A humanoid robot's waist turns on one drive and bends on a second one above it. This part stands on the first and holds the second. Datum: where the vertical yaw axis Z meets the pitch axis X.

- Yaw drive below: output face at z -62, 66 mm across, with a 32 mm spigot 2 mm high, ten M4 threads on a 55 mm circle, a 3.5 mm dowel and a 12 mm cable bore.
- Pitch drive: its 92 mm flange bears on a plane at x 3 from the +X side. Its 75 mm housing reaches on to x -44. Six M4 screws on an 83 mm circle.
- Two cables of 5.6 mm and one of 4 mm come from the -X side and go down the yaw bore.
- Peak torque: 229 N m about X, 158 about Y, 204 about Z.
- Above the pitch axis, stay within 48 mm of it, where the next link swings.
- 100 a year, indoors.

The shape is a square foot with an upright ring on it. At 100 a year it is milled from one block of 7075-T6, which avoids a joint between foot and ring, where the bending is greatest.

Torque about Y bends the upright web flatwise. The ring is 12 mm thick at the top; lower down the web thickens to 23 mm, which gives (23 / 12)² = 3.7 times the section modulus for the same width. Fillets of 3.5 mm ease the root.

The foot is 13 mm thick. Its screw heads are sunk to a grip of 9 mm, or 8 mm for the two that stand in the cable slot, which is cut 5 mm into the foot, and their bores run on upward so that a key reaches the two screws under the web.

A 14 mm hole in the foot and a slot 19 mm wide through the web's root let the three cables in from the side and down. The ring's 46 mm radius stays inside the 48 mm limit.

The part in CadQuery (millimetres):

```python
"""Waist stem. A foot on the waist yaw output, and on it the ring that holds the pitch drive. Roll bends the web, which thickens toward its filleted root."""

import math
import cadquery as cq

WAIST_YAW_Z = 1090
WAIST_PITCH_Z = 1152
PITCH = {2: 0.4, 2.5: 0.45, 3: 0.5, 4: 0.7, 5: 0.8, 6: 1, 8: 1.25}
CLEAR = {2: 2.4, 2.5: 2.9, 3: 3.4, 4: 4.5, 5: 5.5, 6: 6.6}
CAP_HEAD = {2.5: (4.5, 2), 3: (5.5, 2.5), 4: (7, 3), 5: (8.5, 4), 6: (10, 5)}  # ISO 4762: across, key
LEAD_IN = 0.5
TEN = (30, 60, 90, 120, 150, 210, 240, 270, 300, 330)

# the drive
d, can, circle, out, out_circle, spigot, screw = 92, 75, 83, 66, 55, 32, 4
gear, flange, face = 45, 6, 54
seat_z = gear + flange  # where the housing bears on its link
MOUNT_ANGLES = (45, 90, 135, 225, 270, 315)
DOWEL = 3.5
CHEEK = {"L": 10, "M": 9, "S": 7}  # thickness of a plate on an output


def polar(d, angles):
    return [(d / 2 * math.cos(math.radians(a)), d / 2 * math.sin(math.radians(a))) for a in angles]


WAIST_STEM, WAIST_FOOT, WAIST_WEB, ROOT = WAIST_PITCH_Z - WAIST_YAW_Z, 13, 23, 3.5  # its height; thickness of foot and web; the fillet between them

r, half, top, x = d / 2, out / 2 + 2, WAIST_FOOT - WAIST_STEM, face - seat_z
output = cq.Plane(origin=(0, 0, -WAIST_STEM), xDir=(0, 1, 0), normal=(0, 0, -1))
seat = cq.Plane(origin=(x, 0, 0), xDir=(0, 0, 1), normal=(-1, 0, 0))

# a disc with a lug: tangents run from it to the top corners of the foot
a = math.atan2(top, half) + math.acos(r / math.hypot(half, top))
u, v = r * math.cos(a), r * math.sin(a)
eye = (
    cq.Workplane("YZ")
    .moveTo(u, v)
    .threePointArc((0, r), (-u, v))
    .lineTo(-half, top)
    .lineTo(-half, -WAIST_STEM)
    .lineTo(half, -WAIST_STEM)
    .lineTo(half, top)
    .close()
    .extrude(half, both=True)
)

# foot and web from the front
front = (
    cq.Workplane("XZ")
    .polyline([
        (-half, -WAIST_STEM), (half, -WAIST_STEM), (half, top), (x, top), (x, r + 1),
        (x - 12, r + 1), (x - 12, 24), (x - WAIST_WEB, -6), (x - WAIST_WEB, top), (-half, top),
    ])
    .close()
    .extrude(r + 1, both=True)
)
front = (
    front.edges("|Y")
    .edges(cq.selectors.BoxSelector((x - WAIST_WEB - 1, -1, top - 1), (x + 1, 1, top + 1)))
    .fillet(ROOT)
)
front = (
    front.edges("|Y")
    .edges(cq.selectors.BoxSelector((x - WAIST_WEB - 1, -1, -7), (x - 11, 1, 25)))
    .fillet(20)
)
stem = eye.intersect(front)

for s in (1, -1):  # the foot's corners
    for t in (1, -1):
        stem = stem.cut(
            cq.Workplane("XY", origin=(0, 0, -WAIST_STEM))
            .polyline([(s * half, t * half), (s * (half - 11), t * half), (s * half, t * (half - 18))])
            .close()
            .extrude(WAIST_FOOT)
        )

# pilot bore, screw holes with counterbored heads, and dowel hole on the yaw output
pilot = (
    cq.Workplane("XZ", origin=(0, 0, -WAIST_STEM))
    .polyline([(0, 0), (spigot / 2 + LEAD_IN, 0), (spigot / 2, LEAD_IN), (spigot / 2, 3), (0, 3)])
    .close()
    .revolve(360, (0, 0), (0, 1))
)
screws = cq.Workplane(output).pushPoints(polar(out_circle, TEN)).circle(CLEAR[screw] / 2).extrude(-WAIST_STEM)
heads = (
    cq.Workplane(output)
    .workplane(offset=-CHEEK["M"])
    .pushPoints(polar(out_circle, TEN))
    .circle((CAP_HEAD[screw][0] + 0.5) / 2)
    .extrude(CHEEK["M"] - WAIST_STEM)
)
dowel = cq.Workplane(output).pushPoints(polar(out_circle, [180])).circle((DOWEL + 0.1) / 2).extrude(-4)
stem = stem.cut(pilot).cut(screws).cut(heads).cut(dowel)

# the bore that takes the pitch drive's housing, with its lead-in and six tapped holes
bore = (
    cq.Workplane("XZ")
    .polyline([
        (x, 0), (x, can / 2 + LEAD_IN), (x - LEAD_IN, can / 2), (x - WAIST_WEB, can / 2), (x - WAIST_WEB, 0),
    ])
    .close()
    .revolve(360, (0, 0), (1, 0))
)
threads = cq.Workplane(seat).pushPoints(polar(circle, MOUNT_ANGLES)).circle(screw / 2).extrude(12)
cores = (  # the core drill goes four pitches deeper
    cq.Workplane(seat)
    .pushPoints(polar(circle, MOUNT_ANGLES))
    .circle((screw - PITCH[screw]) / 2)
    .extrude(12 + 4 * PITCH[screw])
)
stem = stem.cut(bore).cut(threads).cut(cores)

stem = stem.cut(cq.Workplane(output).circle(14 / 2).extrude(-WAIST_FOOT))  # cable way
stem = stem.cut(cq.Workplane("XY").box(2 * half, 19, 12).edges("|X").fillet(ROOT).translate((0, 0, top + 1)))

result = stem
```
